A carbon tube carries each rotor of a drone. This part covers the tube and houses the motor and its controller. It bears no lift.

Datum: the joint's axis at the middle of its ring nut, x outward, z up.

- Root: slides over a 72 mm sleeve that runs from x 3.5 to x 32, with six M4 threads round it at x 26. The ring nut, 77 mm in bore, must slide over the root.
- Tube: 35 mm, axis at z 16.2.
- Motor: axis at x 443; its bell, 87 mm across, spins from z 34 to z 56 and needs air.
- Below the motor: a 90 mm vent plate with a 30 x 56 x 15 mm controller on it, held by four M3 screws at 58 x 48 mm.
- Beyond 60 mm from the motor's axis, stay below z 50, under the blades.
- Rain, damp and up to 40 °C.
- 480 a year, without composite lay-up.

As the tube takes the lift, this can be a thin hollow skin. I rotomould arm and pod in one piece in PA6, 1.5 mm thick, then cut the closed root off at x 3.5 and open the pod.

The root is 76 mm outside, so the nut passes, and 73 inside, which leaves 0.5 mm of glue round the sleeve. From there the section slims to 44 x 43 mm, with 3 mm beside the tube. The underside lies at z -4 from x 260 outward, which leaves 1.2 mm under the tube. At z -3 only 0.2 mm would be left, and a rotomoulded wall of 1.5 mm scatters by about 0.3 mm, so the tube could bear on the skin.

Nylon grows by about 0.25 % for each per cent of water it takes up, and by 0.2 % from 20 to 40 °C. Dry from the mould, it can take up 6 % in lasting damp and grow by 1.7 %, or 7.5 mm over the 443 mm to the motor. The pod's mouth is 97 mm, 5 mm clear of the bell all round, so a skin fitted dry could rub on the spinning bell. I therefore size the mould so that the skin has its drawn size at about 3 % water, and have each skin conditioned to that before it is cut, drilled and glued. Sized dry, it would grow by 0.75 % in conditioning and start with its pod 3.3 mm too far out. In the same damp and heat the conditioned skin grows by a further 0.95 %, or 4.2 mm. Weeks of soaking would still take it past 5 mm, so the drone must be stored under cover. The skin should be fixed hard at the root only.

The pod is 108 mm across. Its underside has a 42 x 76 mm window for the controller and for cooling air, and four 5 mm holes for rivet nuts, since the skin is too thin to tap.

The model below gives the skin's drawn size, at about 3 % water, and not the mould's.

The part in CadQuery (millimetres):

```python
"""Arm, at its size with about 3 % water in the nylon."""

import math
import cadquery as cq

CLEAR_M4 = 4.5
WHEELBASE = 1600
SKIN = 1.5
BODY_EDGE = 6
STUB_WASTE = 10
RIVET_NUT_HOLE = 5
COLLAR_R = 357
ROOT_D, ROOT_SCREW_X, ROOT_SCREWS = 76, 26, 6
LIP_X = 3.5
ARM_ROWS = [(0, ROOT_D / 2, -ROOT_D / 2, ROOT_D / 2, 2), (42, ROOT_D / 2, -ROOT_D / 2, ROOT_D / 2, 2), (58, 37, -35, 38, 2), (90, 33, -20, 38, 2.2),
            (140, 28, -12, 38, 2.4), (200, 24, -5, 38, 2.6), (260, 22.5, -4, 38, 2.7), (420, 22, -4, 39, 2.7)]  # x, half width, bottom, top, fullness; the last two bottoms leave 1.2 under the tube
POD_X, POD_Z, POD_SLANT = WHEELBASE / 2 - COLLAR_R, 24, 5
POD_D, POD_END_D, POD_H, POD_BLEND = 108, 103, 60, 5
POD_MOUTH = 97  # leaves the bell room when the nylon skin grows along the spar with damp and heat
POD = (POD_X, 0, POD_Z)
SLANT = math.radians(POD_SLANT)
POD_FLOOR = cq.Plane(origin=(POD_X, 0, POD_Z - POD_H / 2), xDir=(math.cos(SLANT), 0, math.sin(SLANT)), normal=(-math.sin(SLANT), 0, math.cos(SLANT)))  # the underside rises outward
POD_WINDOW, POD_WINDOW_R, POD_SCREWS = (42, 76), 10, (58, 48)


def polar(r, count, start=0):
    return [(r * math.cos(math.radians(start + 360 * k / count)), r * math.sin(math.radians(start + 360 * k / count))) for k in range(count)]


def between(rows, x):
    """A row's sizes at x, on curves that pass through the rows and never overshoot them."""
    k = max([0, *(i for i, r in enumerate(rows[:-1]) if r[0] <= x)])
    rates = [[(v - u) / (b[0] - a[0]) for u, v in zip(a, b)] for a, b in zip(rows, rows[1:])]
    slopes = [rates[0], *([2 * p * q / (p + q) if p * q > 0 else 0 for p, q in zip(a, b)] for a, b in zip(rates, rates[1:])), rates[-1]]
    h = rows[k + 1][0] - rows[k][0]
    t = (x - rows[k][0]) / h
    return [(1 + 2 * t) * (1 - t) ** 2 * a + t * (1 - t) ** 2 * h * p + t * t * (3 - 2 * t) * b + t * t * (t - 1) * h * q
            for a, b, p, q in zip(rows[k], rows[k + 1], slopes[k], slopes[k + 1])][1:]


def arm_section(x, inset):
    half, low, high, full = between(ARM_ROWS, x)
    low += inset * math.hypot(1, between(ARM_ROWS, x + 0.5)[1] - between(ARM_ROWS, x - 0.5)[1])
    half, high, points = half - inset, high - inset, []
    for c, s in polar(1, 16):
        r = (abs(c) ** full + abs(s) ** full) ** (-1 / full)
        points.append(cq.Vector(x, half * r * s, (high + low) / 2 - (high - low) / 2 * r * c))
    return cq.Wire.assembleEdges([cq.Edge.makeSpline(points, periodic=True, parameters=list(range(17)))])


def arm_form(inset=0):
    """The arm and its pod conditioned but not yet cut; with inset, the room inside."""
    start, r_mid, r_end, top = LIP_X - STUB_WASTE + inset, POD_D / 2 - inset, POD_END_D / 2 - inset, POD_H / 2 - inset
    spar = cq.Solid.makeLoft([arm_section(start + k * (ARM_ROWS[-1][0] - start) / 30, inset) for k in range(31)])
    above_floor = cq.Workplane(POD_FLOOR).workplane(offset=inset).rect(2 * POD_D, 2 * POD_D).extrude(2 * POD_H)
    pod = (
        cq.Workplane("XZ", origin=POD)
        .moveTo(r_end, top)
        .lineTo(0, top)
        .lineTo(0, -top - 8)
        .lineTo(r_end - 1.5, -top - 8)
        .threePointArc((r_mid, 0), (r_end, top))
        .close()
        .revolve(360, (0, 0), (0, 1))
        .intersect(above_floor)
        .faces("%PLANE")
        .edges()
        .fillet(BODY_EDGE - inset)
    )

    def at_joint(e):
        box = e.BoundingBox()
        return e.geomType() == "BSPLINE" and POD_X - POD_D < box.xmin and box.xmax < POD_X - POD_D / 4 and box.ylen > 5

    return cq.Workplane(obj=spar).union(pod).edges().filter(at_joint).fillet(POD_BLEND + inset)


stub = cq.Workplane("YZ", origin=(LIP_X, 0, 0)).rect(2 * ROOT_D, 2 * ROOT_D).extrude(-2 * STUB_WASTE)
mouth = cq.Workplane("XY", origin=POD).circle(POD_MOUTH / 2).extrude(POD_H)
window = (
    cq.Workplane(POD_FLOOR)
    .placeSketch(cq.Sketch().rect(*POD_WINDOW).vertices().fillet(POD_WINDOW_R))
    .extrude(SKIN + 1, both=True)
)
rivet_nuts = (
    cq.Workplane(POD_FLOOR)
    .rect(*POD_SCREWS, forConstruction=True)
    .vertices()
    .circle(RIVET_NUT_HOLE / 2)
    .extrude(SKIN + 1, both=True)
)
arm = arm_form().cut(arm_form(SKIN)).cut(stub).cut(mouth).cut(window).cut(rivet_nuts)

# each cylinder makes two opposite screw holes in the root
root_screws = cq.Workplane("XZ", origin=(ROOT_SCREW_X, 0, 0)).circle(CLEAR_M4 / 2).extrude(ROOT_D / 2 + 2 * SKIN, both=True)
for k in range(ROOT_SCREWS // 2):
    arm = arm.cut(root_screws.rotate((0, 0, 0), (1, 0, 0), 360 * k / ROOT_SCREWS))

result = arm
```
